Small gear wanted, 100,000 a year. It sits on a gear motor and turns the sensor head of a quadcopter.

Take z = 0 where the flat on the motor's shaft begins. The shaft is 2 mm in diameter, with the flat 0.75 mm from its axis, and ends at z = 2.25. It runs at up to 216 rpm here.

The mating nylon wheel has 18 teeth of module 0.5, 20° pressure angle and a profile shift of -0.3. Its axis is 7.0 mm away, and its teeth span the whole height. A disc on that wheel covers our gear from z = 2.45 upward. The wheel needs up to 4 mN·m.

The head must run quietly and dry, since no one will ever grease it.

Centres of 7.0 mm at module 0.5 call for 28 teeth in all, so this gear has 10. So few teeth would be undercut and thin at the root. A profile shift of +0.3 thickens them and balances the wheel's -0.3, which keeps the centre distance.

Acetal runs dry against nylon with little wear. The gear is injection moulded, with its gate on the end face, away from the teeth.

The load on a tooth is 4 mN·m / 4.5 mm = 0.9 N. On a tooth 1.1 mm high, 0.75 mm thick at the root and 2.25 mm wide, that bends it with about 5 MPa, which acetal carries easily.

The bore copies the shaft's D shape, 0.015 mm tighter all round, so it presses on and the flat takes the torque. About 1 mm of plastic remains between the bore and the tooth roots. The gear is as high as the shaft's flat and stops 0.2 mm short of the wheel's disc, which keeps it from creeping off.

The part in FreeCAD (millimetres):

```python
"""Turret pinion. The flat on the motor's shaft begins at z = -0.1 here, so every height is 0.1 less than in the brief."""

import math
import FreeCAD as App
import Part
from FreeCAD import Vector

PRESS = 0.03
GEAR_MODULE = 0.5
PINION_TEETH = 10
GEAR_Z = (-0.1, 2.35)
PINION_BACKLASH = 0.05
GEARMOTOR_SHAFT = 2


def polar(radius, angle):
    return Vector(radius * math.cos(math.radians(angle)), radius * math.sin(math.radians(angle)), 0)


def drawn(face, start, end):
    """The face extruded from start to end along z."""
    return face.translated(Vector(0, 0, start)).extrude(Vector(0, 0, end - start))


def line(start, end):
    return Part.LineSegment(start, end).toShape()


def spline(points):
    curve = Part.BSplineCurve()
    curve.interpolate(points)
    return curve.toShape()


def gear_outline(teeth, shift, backlash):
    """Involute teeth of 20 degrees."""
    pitch = GEAR_MODULE * teeth / 2
    base = pitch * math.cos(math.radians(20))
    root = pitch - GEAR_MODULE * (1.25 - shift)
    tip = pitch + GEAR_MODULE * (0.95 + shift)
    thick = GEAR_MODULE * (math.pi / 2 + 2 * shift * math.tan(math.radians(20))) - backlash

    def involute(r):
        a = math.acos(min(base / r, 1))
        return math.tan(a) - a

    def half(r):
        return math.degrees(thick / (2 * pitch) + involute(pitch) - involute(r))

    radii = [base + (tip - base) * k / 3 for k in range(4)]
    edges = []
    for k in range(teeth):
        at, next_at = 360 * k / teeth, 360 * (k + 1) / teeth
        edges += [
            line(polar(root, at - half(base)), polar(base, at - half(base))),
            spline([polar(r, at - half(r)) for r in radii]),
            line(polar(tip, at - half(tip)), polar(tip, at + half(tip))),
            spline([polar(r, at + half(r)) for r in radii[::-1]]),
            line(polar(base, at + half(base)), polar(root, at + half(base))),
            line(polar(root, at + half(base)), polar(root, next_at - half(base))),
        ]
    return Part.Face(Part.Wire(edges))


def gearmotor_section(grow=0.0):
    radius = GEARMOTOR_SHAFT / 2 + grow
    flat = GEARMOTOR_SHAFT / 2 - 0.25 + grow
    y = math.sqrt(radius**2 - flat**2)
    arc = Part.Arc(Vector(flat, y, 0), Vector(-radius, 0, 0), Vector(flat, -y, 0)).toShape()
    return Part.Face(Part.Wire([arc, line(Vector(flat, -y, 0), Vector(flat, y, 0))]))


outline = gear_outline(PINION_TEETH, 0.3, PINION_BACKLASH).rotated(Vector(0, 0, 0), Vector(0, 0, 1), 90)
pinion = drawn(outline, GEAR_Z[0], GEAR_Z[1] - 0.2)
pinion = pinion.cut(drawn(gearmotor_section(-PRESS / 2), GEAR_Z[0] - 1, GEAR_Z[1]))

result = pinion
Part.show(result)
```
